We need a hub that carries a two-disc track sprocket on a small gearmotor's shaft. Measure z outward along the shaft from the hub's inner end.

The shaft is 4 mm, with a flat 1.5 mm from its centre, and ends at z = 9.5; the flat covers the last 8 mm. The inner disc, 2 mm thick, sits at z = 13 to 15. It has a D-shaped hole of 9.15 mm with its flat 3.78 mm from the centre, and must be driven by it. The outer disc bears on the hub's end at z = 32 and is held by one central M5 screw, 8 mm long, through its 2 mm thickness.

Peak torque is 0.46 N m in both directions, with constant reversing. The sprocket must come off with hand tools for repairs, in a dusty classroom. Quantity: 6,000 a year.

Everything here is round and on one axis apart from a flat and a cross hole, so I turn it from 6061-T6 bar and mill the flat. It is 9 mm in diameter and 32 mm long.

The inner end is bored 4 mm, 10 mm deep, for the shaft. An M3 set screw at z = 4.5 bears on the shaft's flat. The wall there is 2.5 mm, which gives five turns of thread.

A flat 3.7 mm from the centre runs over the outer 21 mm, so the inner disc slides on from the end and is keyed. The flat is 5.1 mm wide, and peak torque puts about 0.46 / 0.00256 = 180 N on its edge. It starts at z = 11, beyond the full shaft bore.

The outer end has 8 mm of M5 thread, and the screw uses 6 mm of it. Under the flat, 1.2 mm of metal remains outside the thread. Both ends are chamfered 0.4 mm outside; the outer chamfer leads the inner disc on.

Neither thread locks itself, and constant reversing would work both screws loose. I therefore have the set screw and the M5 screw fitted with medium threadlocker, which hand tools still undo. A screw that has been undone for a repair is cleaned, as is its thread, and goes back with fresh threadlocker.

The part in build123d (millimetres):

```python
"""Coupling."""

from build123d import *

COUPLING_D, COUPLING_L, COUPLING_FLAT, FLAT_L = 9, 32, 3.7, 21
SHAFT_D = 4
COUPLING_BORE, SET_SCREW_Z = 10, 4.5
END_SCREW, END_THREAD, END_DRILL = 5, 8, 11
UP = (Align.CENTER, Align.CENTER, Align.MIN)


def block(x, y, z, mode=Mode.ADD):
    """A box by its spans."""
    with Locations((min(x), min(y), min(z))):
        Box(abs(x[1] - x[0]), abs(y[1] - y[0]), abs(z[1] - z[0]), align=Align.MIN, mode=mode)


def rod(d, z, points=((0, 0),), mode=Mode.ADD):
    """Upright cylinders by their span."""
    with Locations(*[(x, y, min(z)) for x, y in points]):
        Cylinder(d / 2, abs(z[1] - z[0]), align=UP, mode=mode)


def bore(d, z, points=((0, 0),)):
    rod(d, z, points, Mode.SUBTRACT)


def along_x(x):
    """The plane across X at x; its sketch axes are y and z."""
    return Plane.YZ.offset(x)


with BuildPart() as coupling:
    rod(COUPLING_D, (0, COUPLING_L))
    chamfer(coupling.edges().filter_by(GeomType.CIRCLE), 0.4)
    bore(SHAFT_D, (0, COUPLING_BORE))  # 4 mm motor shaft
    bore(END_SCREW, (COUPLING_L - END_THREAD, COUPLING_L))  # tapped M5; its screw is set with medium threadlocker
    bore(END_SCREW - 0.8, (COUPLING_L - END_DRILL, COUPLING_L))
    bore(SHAFT_D - 0.2, (0, COUPLING_BORE + 1))
    block((COUPLING_FLAT, COUPLING_D), (-COUPLING_D, COUPLING_D), (COUPLING_L - FLAT_L, COUPLING_L), Mode.SUBTRACT)
    with BuildSketch(along_x(0)):
        with Locations((0, SET_SCREW_Z)):
            Circle(1.5)  # tapped M3; the set screw gets medium threadlocker too
    extrude(amount=COUPLING_D, mode=Mode.SUBTRACT)

result = coupling.part
```
